Holds the front wheel of a robot vacuum and swivels freely under its chassis.

- Datum: swivel axis at floor level, z up.
- Chassis: ABS; a socket of 11.6 mm bore, open at z = 27.5, with its thrust face at z = 35.5. A 5 mm steel stem comes down through it; its knurled end reaches z = 26.2.
- Wheel: acetal, 24 mm diameter, 21.4 mm across its hubs, on a 3 × 30 mm steel pin. The pin lies 11 mm behind the swivel axis at z = 12.
- Room: a 53 mm round opening in the bottom cover, with a flat 25 mm from the swivel axis on one side. The fork turns past it. The chassis plate lies at z = 27.5.
- Load: 32 N upward on the wheel when a user leans on the robot.
- Hair, grit and wet spots on the floor.
- 100,000 a year.

The fork turns against the ABS chassis, dry and in grit. Acetal slides well there without grease, and injection moulding gives the whole form in one piece. Acetal on acetal squeaks and wears faster, but the wheel turns on its steel pin, and only its hub ends brush the fork, under little load.

A dome of 49 mm diameter surrounds the wheel. Its radius of 24.5 mm passes the flat in the cover by 0.5 mm at any angle, and its rim runs 0.8 mm under the chassis plate. A 10 mm boss rises from the dome into the socket and takes the load on its top. The stem is pressed into a 4.9 mm seat in this boss. A 4 mm core pin in the mould keeps the boss from setting as a solid lump, with voids and a sunken top. The seat is drilled out to size after moulding, so it is straight and the knurl grips over its full length.

The wheel's room is 22.4 mm wide, which leaves 0.5 mm beside each hub. The pin clicks up into a slot from below, past a pair of barbs at each end. Floor load presses it against the slot's closed top, so the barbs only carry the wheel when the robot is lifted.

The part in CadQuery (millimetres):

```python
"""Caster fork. A dome round the wheel; the stem stands on the origin."""

import cadquery as cq

DRAFT = 0.6
COVE = 1
SIDES = (1, -1)  # left, right
FLOOR = 27.5
CASTER_TRAIL = 11
CASTER_R = 12
CASTER_W = 20
STEM_SEAT, STEM_SEAT_TIP = 4.9, 23  # drilled into the fork
CASTER_CLIP = (3, 0, CASTER_TRAIL, CASTER_R, 13.3, 15.2)
BAY_ROOF = 35.5


def prism(x0, x1, y0, y1, r, start, end):
    """A rounded rectangle at its full size at start, drawn up to end and narrowing by the draft."""
    sketch = cq.Sketch().rect(x1 - x0, y1 - y0).vertices().fillet(r).reset()
    return (
        cq.Workplane("XY", origin=((x0 + x1) / 2, (y0 + y1) / 2, start))
        .placeSketch(sketch)
        .extrude(end - start, taper=DRAFT)
    )


def rounded(body, radius, level):
    """A body with its edges at one height rounded."""
    return body.edges().filter(lambda e: abs(e.Center().z - level) < 0.01).fillet(radius)


def pin_clip(body, d, x, y, z, inner, outer):
    """A slot, open below, for a pin along x; the pin clicks past a pair of barbs at each end."""
    r, ledge = d / 2, z - 0.4 * d
    slot = cq.Workplane("XY", origin=(x, y, 0)).rect(2 * outer, d + 0.1).extrude(z + r)
    # Over the barbs of a pin's slot, where the mould's core comes down to form them.
    windows = (
        cq.Workplane("XY", origin=(x, y, ledge))
        .pushPoints([(s * (inner + outer) / 2, 0) for s in SIDES])
        .rect(outer - inner, d + 0.1)
        .extrude(5.4 * d)
    )
    body = body.cut(slot).cut(windows)
    for end in SIDES:
        for s in SIDES:
            barb = (
                cq.Workplane("YZ", origin=(x + end * inner, 0, 0))
                .polyline([
                    (y + s * (r + 0.2), ledge),
                    (y + s * (r - 0.25), ledge),
                    (y + s * (r - 0.25), ledge - 0.3),
                    (y + s * (r + 0.2), ledge - 0.7 * d),
                ])
                .close()
                .extrude(end * (outer - inner))
            )
            body = body.union(barb)
    return body


def lofted(*levels):
    """A ruled body through circles, each (diameter, y, z)."""
    wires = [cq.Wire.makeCircle(d / 2, cq.Vector(0, y, z), cq.Vector(0, 0, 1)) for d, y, z in levels]
    return cq.Workplane(obj=cq.Solid.makeLoft(wires, True))


def stem_seat():
    r = STEM_SEAT / 2
    return (
        cq.Workplane("XZ")
        .polyline([(0, STEM_SEAT_TIP), (r, STEM_SEAT_TIP + 0.6 * r), (r, BAY_ROOF), (0, BAY_ROOF)])
        .close()
        .revolve(360, (0, 0, 0), (0, 1, 0))
    )


top, wide = FLOOR - 0.8, CASTER_W / 2 + 1.2

fork = lofted((49, 0, top), (48.4, 0, 19), (33, 7, 8.5))
room = lofted((45.4, 0, top), (44.8, 0, 19.6), (30.6, 6.4, 10.3))
fork = fork.cut(rounded(rounded(room, 2, 19.6), 2, 10.3))

outer = lofted((47.6, 0, top), (47, 0, 19.2), (32, 6.8, 9))
walls = (
    prism(-wide - 1.8, wide + 1.8, -3.8, 32, 5, 8.5, top)
    .union(prism(-18, 18, CASTER_TRAIL - 3.2, CASTER_TRAIL + 3.2, 1, 8.5, CASTER_R + 3.2))
    .intersect(outer)
)
fork = fork.union(walls)

stem = cq.Workplane("XY", origin=(0, 0, 9.5)).circle(5).extrude(BAY_ROOF - 0.1 - 9.5, taper=DRAFT)
fork = fork.union(stem)

# A pocket whose floor is rounded into its walls.
hollow = prism(-wide, wide, -2, 32, 4, 8, top - 1.6).faces(">Z").edges().fillet(COVE)
fork = fork.cut(hollow)

fork = pin_clip(fork, *CASTER_CLIP)
fork = fork.cut(stem_seat())

result = fork
```
